- One long side of an instrument's sample chamber. It also stiffens the 2 mm steel floor below and holds the front wall square.
- Datum: the floor's top, the front wall's inner face and this wall's chamber face.
- Length available between front and rear walls: 523.8 mm. A moulding passes 153.5 mm above the floor, and only 148 mm above it from 14 mm outside the chamber face. Outside the chamber, 25 mm of floor is free.
- Load: 50 N on the floor, midway between feet 467 mm apart.
- M4 press nuts, all 18 mm outside the chamber face: three in the floor, 49, 249 and 474 mm from the front, and one in the front wall, 119 mm up.
- A light beam crosses at right angles, 83 mm from the front and 87 mm up. A quartz window, 22 mm across and 1 mm thick, closes its path.
- Behind the window a detector board stands 8 mm from the chamber face, on two M3 points 15 mm either side of the beam.
- A foam seal presses on the chamber face from 7 to 10 mm up. Below it a 3 mm lead crosses, 419 mm from the front.
- Spills, 70% ethanol. 2,000 a year.

This wall is a splash guard, a beam for the floor and a mount for the detector. I fold it from 1.2 mm DC01 steel, laser-cut and powder-coated.

Standing 153 mm high, even the plain web has I = 1.2 x 153³ / 12 = 358,000 mm⁴. Under 50 N over 467 mm it gives 0.0014 mm in bending and 0.0005 mm in shear, about 0.002 mm in all, so thicker sheet isn't needed. Three screws along a 24 mm foot tie it to the floor. A front flange of the same width, with one screw high up, holds the front wall square.

All flanges turn outward. The chamber side stays flat for the seal and the cloth, and hands meet a folded top edge.

The beam's hole is 16 mm, which leaves the window a 3 mm ring for glue on the dry side. Two pressed-in standoffs carry the detector. A notch 12 mm wide lets the lead through; it is open below, so the wall can be lowered over the lead, and ends 7 mm up, where the seal begins.

The model, in OpenSCAD:

```openscad
// Outer wall, placed as in the instrument: x from the chamber's middle, y from the
// instrument's rear, z from the bench. The brief's datum is at x = 65 (chamber face),
// y = 529 (front wall's inner face) and z = 21 (floor's top).

$fn = 96;

DEPTH = 567;
HEIGHT = 196;
TOP = 185;
NOSE_R = 25;
NOSE_Z = TOP - NOSE_R;
SEAM = DEPTH - (HEIGHT - NOSE_Z);  // outer face of the front wall
WELL_HALF = 65;
WELL_TOP = 174;
THICK = 2;
THIN = 1.2;
CHASSIS_Z = 19;
FLOOR = CHASSIS_Z + THICK;
DIMPLE_H = 2;
REAR = THIN + DIMPLE_H;  // outer face of the chassis' rear wall
WELL_SCREWS = [for (y = [55, 280, 480]) [83, y]];
WELL_TIES = [[83, 140]];  // the well's walls hold the front wall square, and it holds them apart
WELL_FLOOR = 33;
CABLE_WAY_Y = 110;
CLEAR_M4 = 4.5;
STANDOFF_M3_HOLE = 4.2;
SHEET_PLAY = 0.6;
BEAM_Y = 446;
BEAM_Z = 108;
WELL_PORT = 16;
FOAM_T = 3;
DETECTOR_HOLES = [[-15, 0], [15, 0]];

web = WELL_HALF + THIN / 2;
low = FLOOR + THIN / 2;
high = WELL_TOP - THIN / 2;
end = SEAM - THICK - THIN / 2;
tip = WELL_HALF + 24;

// Stands an XY profile up across the body at y: x to the right, y up.
module wall_at(y) {
    translate([0, y, 0]) rotate([90, 0, 0]) children();
}

// Lays an XY profile along the web: x along the body, y up.
module across() {
    translate([web, 0, 0]) rotate([90, 0, 90]) children();
}

// Round holes about the XY plane, 12 to each side.
module holes(points, d) {
    for (p = points)
        translate(p) cylinder(d = d, h = 24, center = true);
}

module block(xs, ys, zs) {
    translate([xs[0], ys[0], zs[0]])
        cube([xs[1] - xs[0], ys[1] - ys[0], zs[1] - zs[0]]);
}

function unit(v) = v / norm(v);
function left(u) = [-u[1], u[0]];

// One face of a sheet along its centre line: s = 1 left of it, s = -1 right.
function face(points, t, s) =
    let (
        n = len(points) - 1,
        legs = [for (i = [0 : n - 1]) unit(points[i + 1] - points[i])],
        bend = 1.5 * t
    )
    concat(
        [points[0] + left(legs[0]) * (s * t / 2)],
        [for (i = [1 : n - 1])
            let (u = legs[i - 1], v = legs[i])
            for (a = [0 : 360 / $fn : 90])
                points[i] + bend * (v - u) + (bend + s * t / 2) * (u * sin(a) - v * cos(a))],
        [points[n] + left(legs[n - 1]) * (s * t / 2)]
    );

// Sheet of thickness t, bent along a centre line that turns square to the right
// at each corner, with an inner radius of t.
module folded(points, t, length) {
    right_face = face(points, t, -1);
    linear_extrude(height = length)
        polygon(concat(
            face(points, t, 1),
            [for (i = [len(right_face) - 1 : -1 : 0]) right_face[i]]
        ));
}

difference() {
    union() {
        wall_at(SEAM - 6)
            folded([[tip, low], [web, low], [web, high], [WELL_HALF + 8, high]], THIN, SEAM - 18);
        translate([0, 0, FLOOR + 6])
            folded([[web, REAR + THICK + SHEET_PLAY], [web, end], [tip, end]], THIN, WELL_TOP - FLOOR - 12);
    }
    block([60, 95], [CABLE_WAY_Y - 6, CABLE_WAY_Y + 6], [0, WELL_FLOOR - THICK - FOAM_T]);
    translate([0, 0, FLOOR]) holes(WELL_SCREWS, CLEAR_M4);
    wall_at(end) holes(WELL_TIES, CLEAR_M4);
    across() {
        holes([[BEAM_Y, BEAM_Z]], WELL_PORT);
        holes([for (p = DETECTOR_HOLES) [BEAM_Y + p[0], BEAM_Z]], STANDOFF_M3_HOLE);
    }
}
```
